Each motor pod on a spraying drone has a cast box, open below, with a speed controller inside. This part closes the box and carries the controller. Positions are from the rotor's axis, x outward along the arm.

- Box rim: 140 x 52 mm, from x = -92 to 48, with 6 mm corners. Lugs 7.5 mm across stand at x = -46 and 38, y = ±26.2; M3 screws pass up into them.
- Below: a flat mounting face, 60 mm wide, from x = -57 to 48. The screws clamp box, this part and face together.
- Controller: 130 g, bonded on top. Its heat must pass down into the mounting face.
- Two plugs, 15 mm at x = 11 and 5 mm at x = 21.5, enter the controller from below.
- Mist and hosing must stay out.
- 2,000 a year.

Heat decides the material. The controller lies on this plate and the arm's metal lies under it, so the plate is aluminium and only 1 mm thick. The screws clamp it flat between box and mounting face, so it needs no stiffness of its own there. The 35 mm that overhang at the inner end carry little but part of a 130 g controller.

The outline repeats the box's rim, with a round ear at each lug and a 3.4 mm hole in it. Sealant between rim and plate keeps the water out at the edge, which must be flat and no more.

Both plugs pass one 22 mm hole at x = 14. It clears the larger by 0.5 mm and the smaller by 1 mm. Water can rise through those gaps, so the controller's bond must run unbroken round the hole: there it is the box's seal.

5052 sheet is cut by laser, tumbled to take the burr off the sealing edge, and anodised.

The model, in FreeCAD:

```python
"""Housing floor. It carries the controller and closes the housing, on a bead of sealant."""

import FreeCAD as App
import Part
from FreeCAD import Vector

BOTH = (-1, 1)
CLEAR = {3: 3.4, 4: 4.5, 5: 5.5, 6: 6.6}
TUBE_OVER = 48
RISER_X, RISER_D = 14, 22  # the plugs of the arm's leads rise through it into the controller
FLOOR_T = 1
HOUSING_SCREWS = [(x, y * 26.2) for x in (-46, 38) for y in BOTH]
HOUSING_FROM = -92
HOUSING_W = 52
LUG_D = 7.5


floor = Part.makeBox(TUBE_OVER - HOUSING_FROM, HOUSING_W, FLOOR_T, Vector(HOUSING_FROM, -HOUSING_W / 2, 0))
corners = [e for e in floor.Edges if e.BoundBox.ZLength > FLOOR_T / 2]
floor = floor.makeFillet(6, corners)

lugs = []
holes = [Part.makeCylinder(RISER_D / 2, FLOOR_T, Vector(RISER_X, 0, 0))]
for x, y in HOUSING_SCREWS:
    lug = Part.makeCylinder(LUG_D / 2, FLOOR_T, Vector(x, y, 0))
    # turn the seam to the inside of the floor
    lug.rotate(Vector(x, y, 0), Vector(0, 0, 1), -90 if y > 0 else 90)
    lugs.append(lug)
    holes.append(Part.makeCylinder(CLEAR[3] / 2, FLOOR_T, Vector(x, y, 0)))

result = floor.fuse(lugs).removeSplitter().cut(holes)
Part.show(result)
```
